This gear turns the wheel fork of a mobile robot and sits on the fork's vertical shaft. Heights are from the bearing face that it rests on.

- Shaft: 30 mm, with an 8 x 7 x 25 round-ended key that stands 3 mm proud. A nut clamps the gear at a height of 28 with 10 kN.
- Pinion: 20 teeth, module 1.25, from 2 to 17, on an axis 62.5 mm away. Ratio 4:1.
- Case: 106 bore up to a height of 24, then 53 bore.
- Peak torque 55 Nm, in both directions.
- An M6 stop screw must stand up from the gear at a radius of 38, opposite the key, to limit the swing.
- Greased and sealed.
- Quantity: 240 a year.

A 4:1 ratio with a 20-tooth pinion asks for 80 teeth, which makes the gear 102.5 mm over its tips and clears the case. At 55 Nm the teeth push with 1,100 N. On a 13 mm face the contact pressure with the 25 mm pinion is about 980 MPa. That is too much for tempered steel, so I use 16MnCr5, hob the teeth and case-harden them.

The hub is 28 mm long, to fill the space under the nut, and 46 across, so that it passes the narrow part of the case. The key's straight flank bears on about 17 by 3.5 mm, and 55 Nm makes 62 MPa there.

Six 16 mm holes through the web take out 0.12 kg. The M6 hole for the stop screw is tapped opposite the keyway, and is plugged during hardening so that its thread stays soft. The bore is ground last, to remove the distortion.

The part in build123d (millimetres):

```python
"""Steering gear. Z counts from the ground: the bearing face that the gear rests on lies at 330 (HOUSING_TOP)."""

import math
from functools import cache
from typing import NamedTuple
from build123d import *

UP = (0, 0, 1)
DOWN = (0, 0, -1)
ON_FACE = (Align.CENTER, Align.CENTER, Align.MIN)
PITCH = {3: 0.5, 4: 0.7, 5: 0.8, 6: 1, 8: 1.25}  # ISO 262, coarse
CORE = {3: 2.5, 4: 3.3, 5: 4.2, 6: 5, 8: 6.8}


class Bore(NamedTuple):
    """A hole from a face: "drill", "ream" or "tap". A blind one is drilled on past its depth; sink is a countersink's diameter."""
    at: tuple
    along: tuple
    d: float
    depth: float
    kind: str = "drill"
    blind: bool = False
    sink: float = 0

    @property
    def drill(self):
        return CORE[self.d] if self.kind == "tap" else round(self.d - (0.25 if self.d > 13 else 0.2), 2) if self.kind == "ream" else self.d

    @property
    def drilled(self):
        return self.depth + (2.5 * PITCH[self.d] if self.kind == "tap" else 1 if self.kind == "ream" else 0)


def circle(diameter, count, start=0):
    return [(diameter / 2 * math.cos(a), diameter / 2 * math.sin(a)) for a in (math.radians(start + 360 * k / count) for k in range(count))]


STEER_MODULE = 1.25
STEER_TEETH = 80
BACKLASH = 0.06
TAPER_BEARING, TAPER_Z = (30, 55, 17), (291, 313)  # ISO 355 32006
HOUSING_TOP = TAPER_Z[1] + TAPER_BEARING[2]
GEAR_Z = (333, 346)
GEAR_TOP = 358
KEY = (8, 7, 25)
KEY_HUB = 3.3
GEAR_HUB_D, GEAR_HOLES, GEAR_HOLE_D = 46, circle(68, 6, 30), 16
STOP_R = 38  # the heads of two screws, in the gear and in the roof of its case, meet at 165 degrees each way
GEAR_TIP = STEER_MODULE * (STEER_TEETH + 2)
GEAR_OUTSIDE = [(GEAR_HUB_D, HOUSING_TOP, 0.3), (GEAR_HUB_D, GEAR_Z[0]), (GEAR_TIP, GEAR_Z[0], 0.3), (GEAR_TIP, GEAR_Z[1], 0.3),
                (GEAR_HUB_D, GEAR_Z[1]), (GEAR_HUB_D, GEAR_TOP, 0.3)]
GEAR_INSIDE = [(TAPER_BEARING[0] + 0.02, HOUSING_TOP, 0.5), (TAPER_BEARING[0] + 0.02, GEAR_TOP, 0.5)]


def chamfered(outside, inside=()):
    """The closed half section (radius, z) of a turned piece, with its chamfers drawn out."""
    back = [*reversed(inside)] if inside else []
    if not inside or inside[-1][1] < outside[-1][1]:
        back = [(0, outside[-1][1]), (0, inside[-1][1] if inside else outside[0][1]), *back]
    corners = [(Vector(p[0] / 2, p[1]), p[2] if len(p) > 2 else 0) for p in (*outside, *back)]
    points = []
    for k, (corner, size) in enumerate(corners):
        neighbours = corners[k - 1][0], corners[(k + 1) % len(corners)][0]
        points += [corner + (other - corner).normalized() * size for other in neighbours] if size else [corner]
    return [(p.X, p.Y) for p in points]


def turned(outside, inside=(), mode=Mode.ADD):
    """Revolves a half section about Z."""
    with BuildSketch(Plane.XZ) as section:
        Polygon(*chamfered(outside, inside), align=None)
    revolve(section.sketch, Axis.Z, mode=mode)


@cache
def cutter(hole):
    """What a drill, tap or reamer takes out, along +Z from the origin."""
    r, core = hole.d / 2, hole.drill / 2
    mouth = [(hole.sink / 2, 0), (r, hole.sink / 2 - r)] if hole.sink else [(r, 0)]
    point = [(core, hole.depth), (core, hole.drilled), (0, hole.drilled + 0.6 * core)] if hole.blind else [(0, hole.depth)]
    corners = dict.fromkeys([(0, 0), *mouth, (r, hole.depth), *point])
    return Solid.revolve(Face(Wire.make_polygon([(x, 0, z) for x, z in corners])), 360, Axis.Z)


def drill(holes):
    add([Plane(hole.at, z_dir=hole.along) * cutter(hole._replace(at=0, along=0)) for hole in holes], mode=Mode.SUBTRACT)


def tooth_points(module, count, backlash, addendum=1, dedendum=1.25):
    """For each tooth of a 20 degree involute gear, the first on +X: root, three points up the flank, and the same down the other."""
    pitch, angle = module * count / 2, math.radians(20)
    base, tip, root = pitch * math.cos(angle), pitch + addendum * module, pitch - dedendum * module

    def half(r):
        roll = math.acos(min(base / r, 1))
        return (math.pi / 2 - backlash / module) / count + math.tan(angle) - angle - math.tan(roll) + roll

    start = max(base, root + 0.3 * module)
    flank = [(root, half(start) + 0.15 * module / root), *((r, half(r)) for r in (start, (start + tip) / 2, tip))]
    tooth = [*((r, -a) for r, a in flank), *reversed(flank)]
    return [[(r * math.cos(a + 2 * math.pi * k / count), r * math.sin(a + 2 * math.pi * k / count)) for r, a in tooth] for k in range(count)]


def gear_outline(*sizes):
    teeth, edges = tooth_points(*sizes), []
    for tooth, following in zip(teeth, [*teeth[1:], teeth[0]]):
        edges += [Edge.make_line(*tooth[:2]), Edge.make_three_point_arc(*tooth[1:4]), Edge.make_line(*tooth[3:5]),
                  Edge.make_three_point_arc(*tooth[4:7]), Edge.make_line(*tooth[6:]), Edge.make_line(tooth[7], following[0])]
    return Face(Wire(edges))


def hobbed(module, count, z0, z1):
    """Cuts the tooth gaps into a blank."""
    gaps = Face(Wire.make_circle(module * (count + 6) / 2), [gear_outline(module, count, BACKLASH, 1.1).outer_wire()])
    extrude(Plane.XY.offset(z0) * gaps, z1 - z0, dir=UP, mode=Mode.SUBTRACT)


def keyway(width, reach, z0, z1):
    """From the axis toward +X, or toward -X if the reach is negative."""
    with Locations((reach / 2, 0, z0)):
        Box(abs(reach), width, z1 - z0, align=ON_FACE, mode=Mode.SUBTRACT)


GEAR_BORES = [*(Bore((x, y, GEAR_Z[1]), DOWN, GEAR_HOLE_D, GEAR_Z[1] - GEAR_Z[0]) for x, y in GEAR_HOLES),
              Bore((-STOP_R, 0, GEAR_Z[1]), DOWN, 6, GEAR_Z[1] - GEAR_Z[0], "tap")]

with BuildPart() as gear:
    turned(GEAR_OUTSIDE, GEAR_INSIDE)
    hobbed(STEER_MODULE, STEER_TEETH, *GEAR_Z)
    keyway(KEY[0], TAPER_BEARING[0] / 2 + KEY_HUB, HOUSING_TOP, GEAR_TOP)
    drill(GEAR_BORES)

result = gear.part
```
